- The window over the dial of a hanging market scale. It keeps dust, splashes and fingers off the pointer.
- Datum: the edge of the round case, heights outward. The edge is a 1 mm wall, 106.5 mm in inside radius.
- A trim ring holds the window: its lip presses 1.2 mm above the edge and leaves an opening of 102 mm radius. Its skirt is 107.7 mm in inside radius.
- Beneath: the pointer's shaft ends at 2.5 mm, and the pointer's tip sweeps at 84 mm radius, up to 1.6 mm.
- A black film disc, 66 mm across and 0.5 mm thick, is stuck on the middle and may hide marks.
- It gets knocked by goods, hangs above food and is wiped daily.
- Each scale has two: 60,000 a year.

Glass above food is a poor idea, so the window is clear polycarbonate, which takes knocks without shattering. Injection moulding suits 60,000 a year and forms the rim in the same shot.

A 1.2 mm flange, 107.4 mm in radius, lies on the case's edge under the ring's lip. A 2 mm spigot inside the case centres it with 0.3 mm to spare, so no screws pass through the plastic.

The face is 1.5 mm thick and stands 6.5 mm high. Its inside is at 5 mm, 2.5 mm above the shaft's end. The side wall leans by about 25°, which frees it from the mould, and passes the ring's opening with 0.5 mm of room.

The gate is in the centre, for even flow to the rim. Its pip, 3 mm across and 0.5 mm high, sits in a hole in the film disc.

The part in CadQuery (millimetres):

```python
"""Cover."""

import cadquery as cq

DRUM_R, DRUM_T = 107.5, 1
DRUM_IN = DRUM_R - DRUM_T
COVER_T, COVER_FLANGE, COVER_R, COVER_FLAT_R, COVER_WALL_R = 1.5, 1.2, 107.4, 97.5, 101.5
COVER_H, COVER_SPIGOT = 6.5, 2
DISC_T = 0.5
PIP_D = 3


def rounded(corners):
    """A sketch from corners given as (x, y, radius)."""
    points = [c[:2] for c in corners]
    sketch = cq.Sketch().polygon(points + points[:1])
    for x, y, radius in corners:
        if radius:
            sketch = sketch.vertices(cq.selectors.NearestToPointSelector((x, y, 0))).fillet(radius).reset()
    return sketch


inner, spigot = COVER_H - COVER_T, DRUM_IN - 0.3
profile = rounded([
    (0, COVER_H + DISC_T, 0), (PIP_D / 2, COVER_H + DISC_T, 0), (PIP_D / 2, COVER_H, 0.4),  # the gate's pip
    (COVER_FLAT_R + 1.5, COVER_H, 3), (COVER_WALL_R, COVER_FLANGE, 0.5), (COVER_R - 0.6, COVER_FLANGE, 0),
    (COVER_R, 0.5, 0), (COVER_R, 0, 0), (spigot, 0, 0.3), (spigot - 0.1, -COVER_SPIGOT, 0),
    (spigot - 1.1, -COVER_SPIGOT, 0), (spigot - 1.2, 0, 0.4), (COVER_WALL_R - 1, 0, 1.5),
    (COVER_FLAT_R + 0.7, inner, 1.5), (0, inner, 0)])
cover = cq.Workplane("XZ").placeSketch(profile).revolve(360, (0, 0, 0), (0, 1, 0))

result = cover
```
